Six identical holders fix plates to round tubes under a spray drone: four at the tray for tank and battery, two at the plate for camera and pump.
- The tube is 15.875 mm across and touches the plate's face.
- Two M3 × 10 screws come through the plate, 14 mm to each side of the tube's axis. The plate is 3.04 mm thick at the tray and 1.9 mm at the camera.
- A rubber strip, 9 mm wide and 2 mm thick, lies between holder and tube, and must be squeezed so that the tube neither rattles nor slides.
- At most 14 mm long along the tube.
- Each holds back 58 N if the drone drops suddenly.
- Vibration, mist and washing; 1,500 a year.

Seen along the tube, the holder is a flat arch, so I cut it by laser from 9.53 mm aluminium plate. That needs no mould, and the plate's thickness becomes the length along the tube, which also backs the whole rubber strip.

The seat's radius is 1.55 mm larger than the tube's. The 2 mm strip is therefore squeezed by 0.45 mm when the ears meet the plate, however hard the screws are driven. Under the seat 3.5 mm of metal remains, plenty for 58 N.

The screws enter edgewise. With the thinner plate, 8.1 mm of screw reaches in, so the threads are 9.2 mm deep, and the ears are 11.9 mm high to hold them blind. Threads in the holder itself mean no loose nuts above the mud. The outside tapers toward the bottom, which saves weight where nothing is screwed.

The model, in build123d:

```python
"""Saddle. Seats on a plate, and its liner presses a brace tube against it; the tube's axis is z, and the plate lies toward +y."""

import math
from build123d import *

BRACE_D = 15.875
SADDLE_T = 9.53
SADDLE_SCREW = 14
SADDLE_THREAD = 9.2
LINER_ROOM = 1.55
SIDES = (-1, 1)


def tan(degrees):
    return math.tan(math.radians(degrees))


def outline(corners, plane=Plane.XY):
    """A closed outline; a corner's third number is its radius."""
    with BuildSketch() as flat:
        Polygon(*[c[:2] for c in corners], align=None)
        for c in corners:
            if len(c) > 2:
                fillet(flat.vertices().sort_by_distance((*c[:2], 0))[0], c[2])
    face = flat.sketch.face()
    return plane * (face if face.normal_at().Z > 0 else -face)


def mirrored(half):
    """The corners of an outline that is symmetric about x = 0."""
    return [*half, *[(-c[0], *c[1:]) for c in reversed(half) if c[0]]]


def tapped(d, depth, at, way):
    """A blind tapped hole: the thread at its major diameter, and the tap drill's hole past it."""
    core = {3: 2.5, 4: 3.3, 5: 4.2}[d] / 2
    deep = depth + 2.5 * (d - 2 * core)
    return Plane(at, z_dir=way) * Solid.revolve(outline([(0, 0), (d / 2, 0), (d / 2, depth), (core, depth), (core, deep), (0, deep + core * tan(31))], Plane.XZ), 360, Axis.Z)


r, seat = BRACE_D / 2, BRACE_D / 2 + LINER_ROOM
with BuildPart() as saddle:
    with BuildSketch():
        add(outline(mirrored([(SADDLE_SCREW + 4.5, r, 1), (SADDLE_SCREW + 4.5, -4, 3), (7.5, -seat - 3.5, 6)])))
        Circle(seat, mode=Mode.SUBTRACT)
        Rectangle(2 * seat, BRACE_D, align=(Align.CENTER, Align.MIN), mode=Mode.SUBTRACT)
    extrude(amount=SADDLE_T)
    add([tapped(3, SADDLE_THREAD, (s * SADDLE_SCREW, r, SADDLE_T / 2), (0, -1, 0)) for s in SIDES], mode=Mode.SUBTRACT)

result = saddle.part
```
